A robot's forearm has a service opening over four cable plugs. This part closes it; a dealer takes it off perhaps once a year.

- Opening: 62 × 44 mm, corners 7 mm.
- Threads: four M3, 7.5 mm deep, at the corners of a 72 × 46 mm rectangle centred on the opening, for button-head screws.
- The flat machined seat round it measures 84 × 58 mm.
- IP40: no 1 mm wire may get in. Water is not a concern.
- Two of the plugs carry 230 V motor power. The forearm is earthed, and a metal cover must be earthed too.
- It is seen by the public on a white arm, and carries no load beyond a knock or a leaning hand.
- 200 a year.

IP40 only has to keep out a 1 mm wire, so a flat plate screwed metal to metal on a milled seat will do, without a gasket to lose. I cut it by laser from 2 mm 5052 sheet, which is a stock thickness; 1.9 mm isn't. The longest free span is 62 mm, and at this thickness it doesn't drum or dent easily.

The outline is 82 × 56 mm with 5 mm corners. It overlaps the opening by 10 mm at the ends and 6 mm along the sides, and stays 1 mm inside the seat's edge. The four 3.4 mm holes keep 5 mm from centre to edge. Tumbling takes off the burr, so the white powder coat holds on the edges.

The coat also insulates the cover from the forearm, and plain screws don't surely break through it. With them alone, a damaged 230 V lead could make the cover live. So one of the four screws has an M3 toothed lock washer under its head, which bites through the coat and earths the cover through the thread; the dealer has to put it back each time.

The part in FreeCAD (millimetres):

```python
"""Hatch cover."""

import FreeCAD as App
import Part
from FreeCAD import Vector

CLEAR = {3: 3.4, 4: 4.5, 5: 5.5, 6: 6.6, 8: 9, 10: 11}
HATCH_T = 2
HATCH_COVER = (82, 56)
HATCH_SCREWS = [(x, y) for x in (-36, 36) for y in (-23, 23)]  # one has a toothed lock washer under its head, which earths the cover


def rounded(w, h, r, thickness):
    box = Part.makeBox(w, h, thickness, Vector(-w / 2, -h / 2, 0))
    corners = [e for e in box.Edges if e.BoundBox.ZLength > thickness / 2]
    return box.makeFillet(r, corners)


def clearance(at, m, depth):
    return [Part.makeCylinder(CLEAR[m] / 2, depth + 2, Vector(x, y, -1)) for x, y in at]


result = rounded(*HATCH_COVER, 5, HATCH_T).cut(clearance(HATCH_SCREWS, 3, HATCH_T))
Part.show(result)
```
